- Connects a ceramic pump piston to the motor-driven carriage that moves it 8 mm up and down.
- Datum: centre of the carriage's upright front face, with the carriage at the top of its stroke. That face is 44 x 44 mm and has four M4 threads, 17 mm from the centre both ways.
- The piston is 6 mm in diameter and upright. Its axis lies 7.5 mm in front of the face and its top end is level with the datum.
- Seals further down set the piston's line; allow it 0.2 mm of sideways error.
- Load: 50 bar x 28.3 mm² = 141 N upward along the piston. On the return only suction, under 3 N, and seal friction pull it.
- Room: screw heads stand 44.5 mm below the datum, and the holder comes 8 mm nearer to them.
- Dry, at room temperature. 500 a year.

A rigid clamp would force the piston onto the carriage's line and press it sideways into its seals. I bond it instead. The hole is 6.4 mm, which leaves 0.2 mm all round, and the adhesive sets only once the piston stands in its seals.

The hole is blind, 22 mm deep from the underside. The piston's end bears on its floor, so the 141 N goes into metal and the bond has only the light return pull to carry.

The holder is a plain aluminium block, 44 x 44 x 15 mm, milled from three sides. At 15 mm thick, the piston's axis runs through the middle, with 4.3 mm of metal before and behind the hole.

The push acts 7.5 mm off the carriage's face and tips the block with 141 x 7.5 = 1058 N mm. Over the 34 mm between screw rows that is 31 N, little for two M4 screws. Their holes are 4.5 mm.

The part in build123d (millimetres):

```python
"""Piston holder. x points down and z forward; the origin lies 52.5 mm behind the brief's datum."""

from collections import namedtuple
from math import dist, radians, tan
from build123d import *

X, Y, Z = Vector(1, 0, 0), Vector(0, 1, 0), Vector(0, 0, 1)
CUT = Mode.SUBTRACT
SIDES = LEFT, RIGHT = 1, -1


def facing(way, *points):
    """Places at these points, with z pointing that way."""
    return [Plane(point, z_dir=way).location for point in points]


def on(frame, places):
    return [frame * place for place in places]


def span(size, middle=0):
    return middle - size / 2, middle + size / 2


def grid(dx, dy, z=0, x=0):
    return [Pos(u, v, z) for u in span(dx, x) for v in span(dy)]


SKIN, LINER, BACK, FRAME, HEAT_PLATE, HEAVY = 1.21, 1.52, 1.9, 2.28, 3.04, 4.76
FACED, FILM, WASHER = HEAVY - 0.4, 0.38, 1  # a flange milled square after folding; the heat plate's facing
OVEN_WALL = 3
CABINET = Location()
WIDTH = 740
DEPTH = 380
SKIRT = 60
GAP = 3
HALF = WIDTH / 2
INSIDE_BACK = DEPTH - SKIN - BACK
BAY_Y = (-302, 165)
WELL_LEFT = 34
BULKHEAD = 140
BEHIND = BULKHEAD + FRAME
STAY_X, STAY_Y, WELL_LEG = -122, span(670), Pos(-90, -134, SKIRT)
HINGE_Z, HINGE_IN, LEAF = (440, 718), 14.5, GAP / 2 + SKIN
HINGES = [Pos(-GAP / 2, s * HALF, z) * Rot(90 - 90 * s, 0, 0) for s in SIDES for z in HINGE_Z]
KEY_Z = 151
PANEL_BOARD = Plane((STAY_X + 1.6, 252.5, KEY_Z), -Y, -X).location
PANEL_BOARD_HOLES = grid(67, 38)
SCREW_Z = 30
AXIS_HEIGHT = 52.5
MOTOR_HOLES = 31
CARRIAGE, CARRIAGE_HOLES, STOP_PIN, GUIDE_TOP = 44, 34, 70, HEAVY + 14
RAIL_PITCH = 40
HOLDER = 15
STATIONS, SPARE = 92, 2  # the tray's axes run on past its working places, which are taught
HEADROOM = 0.3
Drive = namedtuple("Drive", "name frame travel start lead")
DRIVES = REACH, CROSS, LIFT, PUMP = (
    Drive("Reach", Pos(98, -122, SKIRT), 186 + 2 * SPARE, 186 + SPARE, 8),
    Drive("Cross", Plane((321, -205, SKIRT + AXIS_HEIGHT), Y, Z).location, STATIONS + 2 * SPARE, SPARE, 8),
    Drive("Lift", Plane((321 + SCREW_Z, -168, SKIRT + 2 * AXIS_HEIGHT + FACED + STOP_PIN + 37), -Z, -X).location, 37, HEADROOM, 2),
    Drive("Pump", Plane((BULKHEAD, 61, 541), -Z, -X).location, 8, 0, 2))
CARRIAGES = [d.frame * Pos(STOP_PIN / 2 + d.start, 0) for d in DRIVES]
MOTORS = [d.frame * Plane((-FACED, 0, SCREW_Z), Y, X).location for d in DRIVES]
LEAD_NUTS = [c * Plane((CARRIAGE / 2, 0, SCREW_Z), Y, X).location for c in CARRIAGES]
SENSOR_X, SENSOR_Y = 30, -25.5
HOME_SENSORS = [d.frame * (Pos(d.travel + STOP_PIN - SENSOR_X, SENSOR_Y, HEAVY) * Rot(0, 0, 180) if d is LIFT else Pos(SENSOR_X, SENSOR_Y, HEAVY)) for d in DRIVES]
ARRAY_X = 80
TRAY, TRAY_FLOOR = Pos(ARRAY_X, -168, 275), 3
STACK_X = 83
BLOCK, LOWER, BLOCK_DEPTH = Pos(ARRAY_X, PUMP.frame.position.Y, 455), Pos(ARRAY_X, 84, 322), 32
PISTON = 6
ARRAY_Z = -21
GLAND = 2.5
MOUNTING_PINS = on(BLOCK, facing(-X, (16, 19, -27), (16, -19, -9)))
BOTTLE = Pos(55, 146, 284) * Rot(20, 0, 0)
PUMP_COVER, KNOB_SHELF = Pos(BULKHEAD, 73, 456), Pos(86, 13, 352)
OVEN_FLOOR = 104
OVEN_HINGES = [Pos(56, -276, 711), Pos(56, -276, 374) * Rot(180, 0, 0)]
HEAT_FACE = OVEN_FLOOR - HEAT_PLATE
PELTIER = Plane((OVEN_FLOOR, -172, 600), Y, X).location
SPACER = 28
SINK_HEIGHT = 36
BLOWERS = [Plane((HEAT_FACE, y, z), Y, -X).location for y, z in ((-75, 675), (-222, 392))]
HEADER = TRAY * Pos(0, STATIONS / 2, 60)
STRIPPER_RODS = [Pos(15, y) for y in span(61)]
STRIPPER_Z = (-13.5, -7.5)
CELL = Pos(ARRAY_X, -46, BLOCK.position.Z + ARRAY_Z)
BASE_THICKNESS = 12.7
BEAM_Z = 65
LASER_Z = 105
BEAM_X = 125
POST = 12.7
TOWER_X, TOWER_WIDTH = (BEHIND + BASE_THICKNESS - ARRAY_X, 141), 32
MIRRORS = [Plane(at, looks, out).location for at, looks, out in (
    ((0, 0, BEAM_Z), X, Z), ((0, 0, -BEAM_Z), X, -Z), ((BEAM_X, 0, LASER_Z), Y, Z), ((BEAM_X, 0, -BEAM_Z), -X, -Z))]
DIFFRACTION = 20
CAMERA_SIZE = 50
LASER_FEET = (80, 330)
CAMERA = Pos(TOWER_X[1], 0) * Rot(0, 0, -DIFFRACTION)
SHIELD_Y = (26, 50)
LENS_SLIDES = [Pos(0, 0, s * 48.5) for s in SIDES]
LENS_SCREW = Plane((-5, 9, 0), z_dir=-X).location
CONTROLLER = Plane((BULKHEAD + 10, 225, 725), Y, X).location
CONTROLLER_HOLES = grid(210, 120) + grid(70, 120)
MAINS_WALL, MAINS_ROOF, SUPPLY_X, SUPPLY_RAIL = WELL_LEFT - 0.5, 256, 262, 12.7  # all mains parts stand off the floor, in a compartment of their own
SUPPLIES = {"Laser supply": (Pos(SUPPLY_X, 255, SKIRT + SUPPLY_RAIL), (160, 150, 110)), "Power supply": (Pos(SUPPLY_X, 105, SKIRT + SUPPLY_RAIL), (160, 100, 50))}
NETWORK = Plane((INSIDE_BACK - 0.5, -290, SKIRT + 30), Y, X).location
UNITS = {"Computer": (Pos(NETWORK.position.X - 35, NETWORK.position.Y, SKIRT) * Rot(0, 0, 90), (90, 70, 45)),
         "HV supply": (Plane((BEHIND, -295, 485), Z, X).location, (120, 70, 35)), "Mains relay": (Plane((BEHIND, 180, 215), Y, X).location, (50, 34, 48))}
INLET, BREAKER = (Plane((DEPTH - SKIN, y, 230), Y, X).location for y in (300, 230))
EXHAUST = Plane((INSIDE_BACK, 160, CELL.position.Z + LASER_Z), Y, -X).location
SUPPLY_FAN = Plane((INSIDE_BACK, 265, 140), Y, -X).location
FAN_HOLES = 105
GUARD = 1.6
EARTHS, BONDS = (Pos(345, 342, SKIRT), Pos(300, 44.5, SKIRT)), 8  # for the inlet alone, and for the bonding leads


def rail_holes(drive):
    length = drive.travel + STOP_PIN
    return on(Pos(length / 2, 0, HEAVY + 4), GridLocations(RAIL_PITCH, 0, (length + 15) // RAIL_PITCH, 1).local_locations)


CAP, BUTTON, SUNK, SET, HEX, TAPPING = "ISO4762 M", "ISO7380 M", "ISO10642 M", "ISO4026 M", "ISO4017 M", "TAPPING "
SCREWS = {  # kind, diameter, length, and the places under the heads; those of the axes, fans and optics get thread locker
    "Frame screw": (BUTTON, 4, 10, [Pos(20, s * y, SKIRT + HEAVY) for s in SIDES for y in (332, 347)]),
    "Bulkhead screw": (BUTTON, 4, 8, [Pos(158, y, SKIRT + FRAME) for y in (-322, 60, 190, 320)]),
    "Back screw": (BUTTON, 4, 8, facing(X, *[(DEPTH - SKIN, y, 42) for y in (-220, 0, 220)])),
    "Stay screw": (BUTTON, 4, 10, [Pos(STAY_X + x, y, SKIRT + HEAVY) for y in STAY_Y for x in (18, 38)]),
    "Leg screw": (BUTTON, 4, 8, [WELL_LEG * Pos(16, y, FRAME) for y in span(22)]),
    "Partition screw": (BUTTON, 4, 8, [Pos(x, MAINS_WALL - 16, SKIRT + FRAME) for x in (190, 340)]),
    "Roof screw": (BUTTON, 4, 8, facing(X, *[(BEHIND + FRAME, y, MAINS_ROOF + 15) for y in (215, 320)])),
    "Side screw": (BUTTON, 4, 6, facing(-X, *[(0, y, z) for y in span(712) for z in (327, 760)])),
    "Top screw": (BUTTON, 4, 6, facing(-X, *[(0, y, 789) for y in span(486)])),
    "Rear screw": (BUTTON, 4, 6, facing(X, *[(DEPTH, s * y, z) for s in SIDES for y, z in ((356, 120), (356, 720), (243, 789))])),
    "Cover screw": (BUTTON, 4, 6, facing(-X, *[(0, y, z) for y in span(670) for z in (327, 760)])),
    "Cover foot screw": (BUTTON, 4, 6, facing(-X, *[(BULKHEAD - SKIN, y, z) for y in (BAY_Y[0] - 13, BAY_Y[1] + 13) for z in (300, 645)])),
    "Well screw": (BUTTON, 4, 6, facing(-X, *[(BULKHEAD - LINER, y, 242) for y in (-318, 70, 280)])),
    "Panel screw": (TAPPING, 4.2, 16, facing(X, *[(STAY_X + HEAVY, y, z) for y in STAY_Y for z in (100, 190)])),
    "Panel board screw": (TAPPING, 2.9, 9.5, on(PANEL_BOARD * Rot(180, 0, 0), PANEL_BOARD_HOLES)),
    "Jamb screw": (SUNK, 4, 8, [p for h in HINGES for p in on(h, facing(-X, *[(0.2, -HINGE_IN, z) for z in span(46)]))]),
    "Leaf screw": (SUNK, 4, 12, [p for h in HINGES for p in on(h, facing(X, *[(-0.2, -HINGE_IN, z) for z in span(46)]))]),
    "Hinge block screw": (TAPPING, 4.2, 25, [p for h in HINGES for p in on(h, facing(X, *[(-LEAF - 6, y, z) for y in span(16, -20.5) for z in span(84)]))]),
    "Rail screw": (CAP, 4, 8, [p for d in DRIVES for p in on(d.frame, rail_holes(d))]),
    "Carriage screw": (CAP, 3, 8, [p for c in CARRIAGES for p in on(c, grid(15, 28, GUIDE_TOP + 4.5))]),
    "Nut screw": (CAP, 3, 8, [n * Pos(x, 0, 3.5) for n in LEAD_NUTS for x in span(16)]),
    "Motor screw": (HEX, 3, 8, [p for m in MOTORS for p in on(m, grid(MOTOR_HOLES, MOTOR_HOLES, FACED))]),
    "Sensor screw": (CAP, 3, 10, [s * Pos(0, 0, 6) for s in HOME_SENSORS]),
    "Reach bed screw": (BUTTON, 4, 10, on(REACH.frame, grid(220, CARRIAGE_HOLES, HEAVY, 130))),
    "Cross bed screw": (BUTTON, 4, 12, on(CARRIAGES[0], grid(CARRIAGE_HOLES, CARRIAGE_HOLES, AXIS_HEIGHT + HEAVY))),
    "Lift bed screw": (BUTTON, 4, 12, on(CARRIAGES[1], grid(CARRIAGE_HOLES, CARRIAGE_HOLES, AXIS_HEIGHT + FACED))),
    "Pump bed screw": (BUTTON, 4, 16, on(PUMP.frame, grid(62, CARRIAGE_HOLES, HEAVY, 39))),
    "Arm screw": (BUTTON, 4, 12, on(CARRIAGES[2], grid(CARRIAGE_HOLES, CARRIAGE_HOLES, AXIS_HEIGHT + FACED + WASHER))),
    "Holder screw": (BUTTON, 4, 20, on(CARRIAGES[3], grid(CARRIAGE_HOLES, CARRIAGE_HOLES, AXIS_HEIGHT + HOLDER))),
    "Tray screw": (BUTTON, 4, 8, on(TRAY, grid(64, 36, TRAY_FLOOR, STACK_X))),
    "Gland screw": (CAP, 4, 16, on(BLOCK, grid(17, 17, GLAND))),
    "Pump block screw": (CAP, 4, 40, [p * Pos(0, 0, BLOCK_DEPTH + WASHER) for p in MOUNTING_PINS]),
    "Lower block screw": (CAP, 4, 40, on(LOWER, facing(-X, *[(-BLOCK_DEPTH / 2 - WASHER, y, 6) for y in span(39)]))),
    "Valve mount screw": (BUTTON, 4, 12, on(LOWER, facing(X, *[(BEHIND + FRAME - ARRAY_X, y, 4) for y in span(44)]))),
    "Bottle holder screw": (BUTTON, 4, 12, on(BOTTLE, facing(X, *[(BEHIND - BOTTLE.position.X, y, 5) for y in span(16)]))),
    "Pump cover screw": (BUTTON, 4, 12, on(PUMP_COVER, facing(-X, *[(-2.5, y, z) for y in span(114) for z in (12, 122)]))),
    "Shelf screw": (BUTTON, 4, 8, on(KNOB_SHELF, facing(-X, *[(54 - FRAME, y, -16) for y in span(24)]))),
    "Oven screw": (BUTTON, 4, 8, facing(-X, *[(BULKHEAD - OVEN_WALL, y, z) for y, z in ((-40, 768), (-250, 768), (-293, 400), (6, 660))])),
    "Oven hinge screw": (BUTTON, 4, 10, [p for h in OVEN_HINGES for p in on(h, facing(X, (19, 0, 10), (19, 0, 26)))]),
    "Heat plate screw": (TAPPING, 4.2, 13, facing(-X, *[(HEAT_FACE, y, z) for y, z in ((-105, 480), (-235, 480), (-170, 712))])),
    "Spacer screw": (BUTTON, 4, 10, [PELTIER * Rot(180, 0, 0) * Pos(x, 0, HEAT_PLATE - FILM) for x in span(24)]),
    "Sink screw": (CAP, 4, 40, on(PELTIER * Rot(180, 0, 0), grid(56, 48, HEAT_PLATE - FILM))),
    "Sink fan screw": (CAP, 4, 35, on(PELTIER, grid(71.5, 71.5, SPACER + 4 + SINK_HEIGHT + 25))),
    "Blower screw": (CAP, 3, 20, [b * Pos(x, 0, z) for b, z in zip(BLOWERS, (17, 15)) for x in span(40)]),
    "Seat screw": (BUTTON, 4, 12, on(HEADER, facing(X, (27, -13, 12), (27, 13, 12)))),
    "Stripper screw": (CAP, 3, 8, [HEADER * at * Pos(0, 0, STRIPPER_Z[0] + 3.2) * Rot(180, 0, 0) for at in STRIPPER_RODS]),
    "Base screw": (BUTTON, 4, 10, facing(-X, *[(BULKHEAD, y, z) for y in (205, 325) for z in (395, 590)])),
    "Tower screw": (CAP, 4, 16, on(CELL, facing(-X, *[(TOWER_X[0] - 8, y, z) for y in span(18) for z in (-35, 95)]))),
    "Detector screw": (CAP, 4, 30, on(CELL, facing(X, *[(TOWER_X[0], y, z) for y in span(42) for z in span(90)]))),
    "Laser screw": (BUTTON, 4, 12, on(CELL, facing(X, *[(TOWER_X[0] + 4, y, z) for y in LASER_FEET for z in span(146, LASER_Z)]))),
    "Shutter screw": (CAP, 4, 16, on(CELL, facing(Y, *[(100, TOWER_WIDTH / 2 + 10, z) for z in span(20, LASER_Z)]))),
    "Bracket screw": (BUTTON, 4, 10, on(CELL, facing(-Y, *[(90, -TOWER_WIDTH / 2 - FRAME, z) for z in span(34)]))),
    "Camera screw": (BUTTON, 4, 8, on(CELL * CAMERA, facing(-Y, *[(x, -CAMERA_SIZE / 2 - FRAME, 0) for x in (60, 95)]))),
    "Optics set screw": (SET, 4, 8, on(CELL, facing(Y, (36, 23, 0)) + [facing(way, (m * Pos(0, 0, 13)).position + way * (POST / 2 + 8))[0] for m, way in zip(MIRRORS, (Y, Y, -Y, -Y))])),
    "Lens screw": (CAP, 3, 20, [CELL * at * LENS_SCREW for at in LENS_SLIDES]),
    "Slide set screw": (SET, 4, 8, [p for at in LENS_SLIDES for p in on(CELL * at, facing(Y, (-2, 23, 0)))]),
    "Shield screw": (CAP, 3, 30, on(CELL, facing(Y, *[(7.5, SHIELD_Y[1] - 3.5, z) for z in span(10)]))),
    "Controller screw": (CAP, 3, 8, on(CONTROLLER * Pos(0, 0, 1.6), CONTROLLER_HOLES)),
    "Supply screw": (BUTTON, 4, 20, [at * Pos(x, 0, 2) for at, size in SUPPLIES.values() for x in span(size[0] + 12)]),
    "Unit screw": (BUTTON, 4, 8, [at * Pos(x, 0, 2) for at, size in UNITS.values() for x in span(size[0] + 12)]),
    "Mains screw": (CAP, 3, 10, [at * Pos(x, 0, 3) for at in (INLET, BREAKER) for x in span(42)]),
    "Exhaust screw": (CAP, 4, 50, on(EXHAUST * Rot(180, 0, 0), grid(FAN_HOLES, FAN_HOLES, BACK + GUARD))),
    "Supply fan screw": (BUTTON, 4, 35, on(SUPPLY_FAN * Rot(180, 0, 0), grid(FAN_HOLES, FAN_HOLES, BACK))),
    "Earth screw": (BUTTON, 4, 6, [EARTHS[0] * Pos(0, 0, 1.5)]),
    "Bonding screw": (BUTTON, 4, 16, [EARTHS[1] * Pos(0, 0, 0.5 + BONDS)]),
}


def outline(points, grow=0):
    """A closed sketch; a third number rounds that corner."""
    with BuildSketch() as sketch:
        Polygon(*[p[:2] for p in points], align=None)
        for radius in {r for p in points for r in p[2:] if r}:
            fillet([v for v in sketch.vertices() for p in points if p[2:] == (radius,) and dist(p[:2], (v.X, v.Y)) < 1e-4], radius)
        if grow:
            offset(amount=grow, kind=Kind.INTERSECTION)
    return sketch.face()


def rect(us, vs, radius=0):
    (u0, u1), (v0, v1) = sorted(us), sorted(vs)
    return [(u0, v0, radius), (u1, v0, radius), (u1, v1, radius), (u0, v1, radius)]


def prism(axis, points, start, end, mode=Mode.ADD, taper=0, grow=0, radii=(0, 0)):
    """Extrudes an outline along x (y, z), y (x, z) or z (x, y); it narrows by the taper on the way, and the radii round its start and its end."""
    plane, way = {"x": (Plane.YZ, X), "y": (Plane.XZ, Y), "z": (Plane.XY, Z)}[axis]
    way, face = way * (1 if end > start else -1), Pos(way * start) * (plane * outline(points, grow))
    body = Solid.extrude(face, way * abs(end - start))
    if taper:
        body = body.draft(body.faces().sort_by(Axis((0, 0, 0), way))[1:-1], Plane(face.center(), z_dir=way), taper)
    for k, radius in zip((0, -1), radii):
        if radius:
            body = body.fillet(radius, body.faces().sort_by(Axis((0, 0, 0), way))[k].edges())
    add(body, mode=mode)


def rounds(places, d, zs, mode=Mode.ADD, taper=0):
    """A cylinder between two heights at each place; with a taper, d is its size at the top."""
    height = abs(zs[1] - zs[0])
    with Locations(*[p * Pos(0, 0, sum(zs) / 2) for p in places]):
        if taper:
            Cone(d / 2 + height * tan(radians(taper)), d / 2, height, mode=mode)
        else:
            Cylinder(d / 2, height, mode=mode)


def holes(places, d, depth):
    rounds(places, d, (-depth, 0), CUT)


def seats(name, frame=CABINET):
    return on(frame.inverse(), SCREWS[name][3])


def drilled(*names, frame=CABINET):
    """Clearance holes for these screws."""
    for name in names:
        _, d, length, _ = SCREWS[name]
        holes(seats(name, frame), 4.5 if d > 3 else 3.4, length + 1)


with BuildPart() as p:
    prism("z", rect(span(CARRIAGE), span(CARRIAGE), 2), AXIS_HEIGHT, AXIS_HEIGHT + HOLDER)
    holes(facing(X, (CARRIAGE / 2, 0, BULKHEAD - ARRAY_X)), PISTON + 0.4, CARRIAGE / 2)
    drilled("Holder screw", frame=CARRIAGES[3])

result = p.part
```
